- Brings the light of three LEDs to the outside of a small drone's nose, on its right, and holds their board.
- Measure from the screw's axis, outward and up, and forward from the end of the nose's 4 mm screw boss.
- Nose windows, with their sides carried back to 0.4 mm forward: 2.7 x 3.3, 3.0 x 3.7 and 3.3 x 4.0 mm, centred 5.85, 10.5 and 14.85 outward and 0.05, 0.05 and 0.2 up. They narrow forward by 0.6° a side.
- The nose's outer surface lies 11.1, 8.3 and 5.7 forward at those centres, turned 31° outward and leaning 11° under, so that it faces slightly down. The wall is 1.2 mm thick.
- Board: 20 x 7.6 x 0.8 mm, from 2.8 inward to 17.2 outward, with 1.4 mm holes 12.7 outward, 2.1 above and below. Its LEDs face forward and stand up to 1 mm high.
- One 1.7 x 7 mm screw from behind holds everything.
- Knocks, sun, 0 to 40 °C. 100,000 a year.

Three separate light guides would mean three small pieces to place by hand, so the pipes stand on one common plate. Polycarbonate carries the light and stands knocks; it must be a UV-stabilised grade, because plain polycarbonate yellows in the sun. Injection moulding gives the whole lens in one shot.

Each pipe is 0.1 mm smaller than its window all round and has the same 0.6° taper, so the fit stays even along its length. The ends follow the nose's slanted surface and stop 0.05 mm under it, which is nominally flush. The two mouldings can vary by more than that over the pipes' length, so an end may stand slightly proud and get scuffed. The ends must go down to 0.3 mm under the surface, `nose(0.3)` in the program: with each moulding up to 0.1 mm off they still lie under it, and 0.9 mm of the wall still surrounds them.

The plate is 20 x 7.6 x 1.2 mm. Behind it a 4 mm boss and two 2.2 mm posts hold the board 1.1 mm off, which clears the LEDs. Pegs of 1.2 mm on the posts enter the board's holes and stop it turning, so a single screw is enough. It passes 2.3 mm of lens and 0.8 mm of board and leaves 3.9 mm for its thread.

The model, in CadQuery:

```python
"""Right eye lens, in the whole drone's coordinates: nose toward -y, up +z.

It is drawn as the left lens and mirrored at the end, so that outward becomes -x.
The brief's datum, the screw's axis at the end of the nose's boss, lies at (-LAMP_X, LENS_Y, LAMP_Z).
"""

import math
import cadquery as cq

WALL = 1.2
RIB_DRAFT = 0.6
CLEAR_D = 2.0
BOSS_D = 4.0
NOSE_TIP, NOSE_R, NOSE_LEAN = (0, -70, 38.5), 150, 20
FACET_CORNER, FACET_TURN, FACET_LEAN = (17.6, -69, 40.3), 31, 11
LIGHTS = [(18, 20.3, 32.9, 35.8), (22.5, 25.1, 32.7, 36), (26.7, 29.6, 32.7, 36.3)]  # x and z of each light; its window is 0.2 larger all round, its pipe 0.1
LAMP_X, LAMP_Z, LENS_Y, LAMP_Y = 13.3, 34.3, -55.6, -53.3
LAMP_BOARD = (-2.8, 17.2, 7.6, 0.8)
LAMP_PEG = (12.7, 2.1)
LAMP_PEG_D = 1.2
SIDES = (1, -1)


def facet(corner, turn, lean, depth):
    """All that lies outside a flat facet, turned outward from the nose and leaning under."""
    turn, lean = math.radians(turn), math.radians(lean)
    facing = cq.Vector(math.sin(turn) * math.cos(lean), -math.cos(turn) * math.cos(lean), -math.sin(lean))
    plane = cq.Plane(origin=cq.Vector(*corner) - facing * depth, normal=facing)
    return cq.Workplane(plane).rect(400, 400).extrude(200)


def nose(depth):
    """All that lies behind the nose's bowed front and its two corner facets, that deep under them."""
    lean = math.radians(NOSE_LEAN)
    up, back = cq.Vector(0, -math.sin(lean), math.cos(lean)), cq.Vector(0, math.cos(lean), math.sin(lean))
    base = cq.Plane(origin=cq.Vector(*NOSE_TIP) + back * NOSE_R - up * 90, xDir=(1, 0, 0), normal=up)
    outside = facet(FACET_CORNER, FACET_TURN, FACET_LEAN, depth)
    return (
        cq.Workplane(base)
        .circle(NOSE_R - depth)
        .extrude(120)
        .cut(outside)
        .cut(outside.mirror("YZ"))
    )


def make_left_eye_lens():
    """Three light pipes on a plate; only their ends show."""
    x0, x1, height, _ = LAMP_BOARD
    datum = (LAMP_X, LENS_Y, LAMP_Z)
    boss_end = (LAMP_X, LAMP_Y, LAMP_Z)
    pegs = [(LAMP_PEG[0], side * LAMP_PEG[1]) for side in SIDES]
    reach = LAMP_Y - LENS_Y

    lens = (
        cq.Workplane("XZ", origin=datum)
        .center((x0 + x1) / 2, 0)
        .rect(x1 - x0, height)
        .extrude(-WALL)
        .edges("|Y")
        .fillet(1)
    )

    behind_nose = nose(0.05)
    for u0, u1, v0, v1 in LIGHTS:
        pipe = (
            cq.Workplane("XZ", origin=((u0 + u1) / 2, LENS_Y, (v0 + v1) / 2))
            .rect(u1 - u0 + 2 * 0.1, v1 - v0 + 2 * 0.1)
            .extrude(LENS_Y + 70, taper=RIB_DRAFT)
        )
        lens = lens.union(pipe.intersect(behind_nose))

    lens = lens.union(cq.Workplane("XZ", origin=datum).circle(BOSS_D / 2).extrude(-reach))
    lens = lens.union(cq.Workplane("XZ", origin=datum).pushPoints(pegs).circle(2.2 / 2).extrude(-reach))
    lens = lens.union(cq.Workplane("XZ", origin=boss_end).pushPoints(pegs).circle(LAMP_PEG_D / 2).extrude(-1.2))
    return lens.cut(cq.Workplane("XZ", origin=datum).circle(CLEAR_D / 2).extrude(-reach))


result = make_left_eye_lens().mirror("YZ")
```
